To tension a toothed belt, the housing of its idler pulley is pushed outward along a guide profile and then locked. This part gives the push something to stand against. Measured from the profile's flank and the bench it lies on, the profile has a slot for M5 nuts 14 mm up. The housing's tongue lies along the flank, from 0.1 to 5 mm out and up to 20 mm high, and its end faces this part.

The push reaches 200 N along the profile and must be finely adjustable over about 2 mm. It is set with hand tools, indoors. Ten are needed a year.

A set screw gives the fine adjustment: an M4 moves 0.7 mm a turn. The block only has to hold its thread and stay put in the slot.

One M5 screw into a slot nut holds it. At 3 N m it clamps with about 3 kN, and friction of 0.15 resists 450 N in line with the screw. The push acts 6.5 mm below the screw, so it also twists the block, with 1.3 N m. With the friction about 5 mm from the screw's axis, the block slips at about 450 / √(1 + (6.5 / 5)²) = 270 N, still a third over the push.

The jack thread runs right through the 14 mm length, 3.3 mm from the flank, so the screw meets the tongue's end within its thickness. It lies 6.5 mm below the M5 hole, which leaves 1.75 mm of metal between the two.

The block is 14 x 10 x 17 mm, milled from 6061 bar with two crossing holes and no other features.

CAD program (OpenSCAD, mm):

```openscad
// Tension block. y = 0 is the profile's flank; z = 0 is the block's underside, 3 mm above the bench.

$fn = 96;

CLEAR_5 = 5.5;
SLOT_Z = 14;
TENSION_L = 14;
TENSION_W = 10;
TENSION_H = 17;
TENSION_JACK = [3.3, 4.5];  // y, z
TENSION_AT = 3;
JACK_D = 4;
eps = 0.01;

difference() {
    translate([-TENSION_L / 2, 0, 0])
        cube([TENSION_L, TENSION_W, TENSION_H]);

    translate([0, -eps, SLOT_Z - TENSION_AT])
        rotate([-90, 0, 0])
            cylinder(d = CLEAR_5, h = TENSION_W + 2 * eps);

    translate([-TENSION_L / 2 - eps, TENSION_JACK[0], TENSION_JACK[1]])
        rotate([0, 90, 0])
            cylinder(d = JACK_D, h = TENSION_L + 2 * eps);
}
```
